This is the outer part of a bath bench's seat, where the user first sits down before sliding across.

It rests on two 25 mm tubes that run along x, 336 mm apart, and bend down into the legs from x = 37 outward. Datum: midway between them, at the height of their axes. M5 screws come up through the tubes at x = −75 and 25. A third 25 mm tube crosses under the outer edge at x = 95, its top at the datum height; it is level to 94 mm either side of the middle, then bends down too.

The next seat panel ends at x = −112. Its surface is 36 mm above the datum, and its front and rear edges are 205 mm from the middle; ours must line up with it. The seating width should be at least 190 mm.

One person of 1,335 N may sit anywhere on it, and 1.5 times that must do no harm. Water must not stand on it or in it. 30,000 a year.

A hollow HDPE panel, extrusion blow moulded, gives a closed, smooth seat from a low-pressure mould. It is 218 x 410 mm and 36 mm thick, with 2.8 mm skins, parted at mid-height, with 3° of draft.

Two channels in the underside let it down over the rails. M5 rivet nuts go into 7 mm holes in their crowns, because a blown skin is too thin to thread.

Two deep, tapered ribs weld the lower skin to the upper and prop it. The rib at x = −38 runs over both rails and stands on them, since no cross tube helps that side. The one at x = 38 stops between the rails.

Ten drain holes, 8 mm at the narrowest, sit in columns clear of the ribs, with the skins fused round them. Four 4 mm weeps drain the hollow. The one at x = 0, y = −194 is for the narrow strip ahead of the front rail: without it, up to 12.5 mm of water would stand there until the bench was tipped back.

I estimate 15 MPa and 3 mm of sag at 1,335 N, and 22 MPa at proof, against a yield near 26. This needs a test.

The part in FreeCAD (millimetres):

```python
"""Transfer panel."""

import FreeCAD as App
import Part
from FreeCAD import Vector
from math import acos, cos, radians, sin, sqrt, tan

SIDES = (-1, 1)  # left and right, or front and rear
TUBE_D = 25
RAIL_Y = 168
WEEP_D = 4
SEAT_DEPTH, SEAT_THICK, SEAT_CORNER, SEAT_EDGE, SEAT_DRAFT = 410, 36, 28, 9, 3
FIELD_INSET, FIELD_RISE = 11, 1
SEAT_PARTING = (SEAT_THICK - FIELD_RISE) / 2
SKIN = 2.8
TRANSFER_WIDTH = 218
DRAIN_PITCH, DRAIN_D, DRAIN_MOUTH, DRAIN_BASE, DRAIN_WAIST = 76, 8, 13, 18, 31
TRANSFER_DRAINS = [(i * DRAIN_PITCH, (j - (3 - abs(i)) / 2) * DRAIN_PITCH) for i in (-1, 0, 1) for j in range(4 - abs(i))]
TRANSFER_SCREWS = (-75, 25)
RIB_LENGTH = 230
TRANSFER_RIBS = ((-DRAIN_PITCH / 2, 2 * RAIL_Y), (DRAIN_PITCH / 2, RIB_LENGTH))  # place and length; the one far from the cross tube stands on the rails
KISS_DEPTH = SEAT_THICK - 1.6 * SKIN
KISS_R = 17
KISS_TAPER = 20
CHANNEL_R, LIP_R, NECK_D, WEEP_OFF = 17, 5, 9, 26
NUT_HOLE = 7
NUT_HEAD_D = 10
NUT_HEAD = 1

ORIGIN, Z = Vector(0, 0, 0), Vector(0, 0, 1)


def turned(*points):
    """A body of revolution about z through (r, z) points."""
    profile = [Vector(r, 0, z) for r, z in points]
    return Part.Face(Part.makePolygon(profile + profile[:1])).revolve(ORIGIN, Z, 360)


def drafted(centres, r, height, taper):
    """An upright prism with corners of radius r about two or four centres, counterclockwise, and walls that lean in by taper."""
    top = r - height * tan(radians(taper))
    up = Vector(0, 0, height)
    turn = 360 / len(centres)
    parts = []
    for i, a in enumerate(centres):
        b = centres[(i + 1) % len(centres)]
        corner = Part.makeCone(r, top, height, ORIGIN, Z, turn)
        parts.append(corner.rotated(ORIGIN, Z, i * turn).translated(a))
        angle = radians((i + 1) * turn)
        out = Vector(cos(angle), sin(angle), 0)
        side = Part.makePolygon([a, a + out * r, a + out * top + up, a + up, a])
        parts.append(Part.Face(side).extrude(b - a))
    if len(centres) > 2:
        parts.append(Part.Face(Part.makePolygon(centres + centres[:1])).extrude(up))
    return parts[0].fuse(parts[1:]).removeSplitter()


def round_top(shape, radius):
    top = max(shape.Faces, key=lambda f: f.CenterOfMass.z)
    return shape.makeFillet(radius, top.Edges)


def kiss_off(length, r, inset):
    """A channel along y, so deep that the mould welds the lower skin to the upper and props it."""
    r += inset / cos(radians(KISS_TAPER))
    depth = KISS_DEPTH + inset / 4
    ends = [Vector(0, length / 2, 0), Vector(0, -length / 2, 0)]
    pocket = drafted(ends, r, depth, KISS_TAPER)
    if inset:  # inside, the squeezed melt leaves a bead in the corner
        r -= depth * tan(radians(KISS_TAPER))
        bead = drafted(ends, r, inset / 2, -KISS_TAPER).translated(Vector(0, 0, depth))
        return pocket.fuse(bead)
    return round_top(pocket, 3)


def nut_seat(inset):
    """A flat in the crown of a channel, which sinks a rivet nut's head flush."""
    r, top = NUT_HEAD_D / 2 + 1 + inset * tan(radians(22.5)), NUT_HEAD + inset
    return turned((0, top - 5), (r + 5, top - 5), (r, top), (0, top))


def rail_channels(inset):
    """The channels for the rails, with rounded lips, joined below the seat."""
    r, lip = CHANNEL_R + inset, LIP_R - inset
    base, centre = inset - 0.2, TUBE_D / 2 - CHANNEL_R
    rise = base + lip - centre
    run = sqrt((r + lip) ** 2 - rise**2)
    k = r / (r + lip)
    half = acos(rise / (r + lip)) / 2  # half the angle of a lip
    mid_y, mid_z = run - lip * sin(half), base + lip - lip * cos(half)
    start = Vector(0, -SEAT_DEPTH, base)
    edges = []
    for y in (-RAIL_Y, RAIL_Y):
        p1 = Vector(0, y - run, base)
        p2 = Vector(0, y - k * run, centre + k * rise)
        p3 = Vector(0, y + k * run, centre + k * rise)
        p4 = Vector(0, y + run, base)
        edges += [
            Part.LineSegment(start, p1).toShape(),
            Part.Arc(p1, Vector(0, y - mid_y, mid_z), p2).toShape(),
            Part.Arc(p2, Vector(0, y, centre + r), p3).toShape(),
            Part.Arc(p3, Vector(0, y + mid_y, mid_z), p4).toShape(),
        ]
        start = p4
    edges += Part.makePolygon([
        start,
        Vector(0, SEAT_DEPTH, base),
        Vector(0, SEAT_DEPTH, base - SEAT_THICK),
        Vector(0, -SEAT_DEPTH, base - SEAT_THICK),
        Vector(0, -SEAT_DEPTH, base),
    ]).Edges
    channels = Part.Face(Part.Wire(edges)).extrude(Vector(2 * TRANSFER_WIDTH, 0, 0))
    return channels.translated(Vector(-TRANSFER_WIDTH, 0, 0))


def corner_centres(z):
    x, y = TRANSFER_WIDTH / 2 - SEAT_CORNER, SEAT_DEPTH / 2 - SEAT_CORNER
    return [Vector(x, y, z), Vector(-x, y, z), Vector(-x, -y, z), Vector(x, -y, z)]


SEAT_NUTS = [(x, sy * RAIL_Y) for x in TRANSFER_SCREWS for sy in SIDES]


def transfer_body(inset=0):
    body = drafted(corner_centres(SEAT_PARTING), SEAT_CORNER - inset, SEAT_PARTING - inset, SEAT_DRAFT)
    body = round_top(body, SEAT_EDGE - inset)
    body = body.fuse(body.mirror(Vector(0, 0, SEAT_PARTING), Z))
    field_r = SEAT_CORNER - FIELD_INSET - inset / 2
    body = body.fuse(drafted(corner_centres(2 * SEAT_PARTING - inset), field_r, FIELD_RISE, 45)).removeSplitter()

    for x, length in TRANSFER_RIBS:  # stiffening channels
        body = body.cut(kiss_off(length, KISS_R, inset).translated(Vector(x, 0, 0)))
    drain = turned(
        (0, 0),
        (DRAIN_BASE / 2 + inset, 0),
        (DRAIN_D / 2 + inset * 1.15, DRAIN_WAIST),
        (DRAIN_MOUTH / 2 + inset * 1.2, SEAT_THICK),
        (0, SEAT_THICK),
    )
    for x, y in TRANSFER_DRAINS:
        body = body.cut(drain.translated(Vector(x, y, 0)))
    body = body.removeSplitter()
    bottom = min(body.Faces, key=lambda f: f.CenterOfMass.z)
    lips = [e for w in bottom.Wires if not w.isSame(bottom.OuterWire) for e in w.Edges]
    body = body.makeFillet(LIP_R - inset, lips)

    body = body.cut(rail_channels(inset))  # for the rails
    for x, y in SEAT_NUTS:
        body = body.cut(nut_seat(inset).translated(Vector(x, y, TUBE_D / 2)))
    return body.removeSplitter()


SEAT_WEEPS = [(0, RAIL_Y + s * WEEP_OFF) for s in SIDES]  # on both sides of the rear channel
# A third for the hollow beyond the long rib, and a fourth for the strip ahead of the front rail
TRANSFER_WEEPS = [*SEAT_WEEPS, (-DRAIN_PITCH, RAIL_Y - WEEP_OFF), (0, -RAIL_Y - WEEP_OFF)]

r = NECK_D / 2
neck = turned(  # blow hole
    (0, 1), (0, -2 * SKIN), (r, -2 * SKIN), (r, -SKIN), (r - 0.7 * SKIN, -0.7 * SKIN), (r - SKIN, 0), (r - SKIN, 1)
)
neck = neck.rotated(ORIGIN, Vector(1, 0, 0), -90).translated(Vector(0, SEAT_DEPTH / 2, SEAT_PARTING))
nut_holes = [Part.makeCylinder(NUT_HOLE / 2, 2 * SKIN + 1, Vector(x, y, TUBE_D / 2 - 1)) for x, y in SEAT_NUTS]
weeps = [Part.makeCylinder(WEEP_D / 2, 2 * SKIN + 1, Vector(x, y, -1)) for x, y in TRANSFER_WEEPS]

result = transfer_body().cut(transfer_body(SKIN))
for hole in [neck, *nut_holes, *weeps]:
    result = result.cut(hole)
result = result.removeSplitter()
Part.show(result)
```
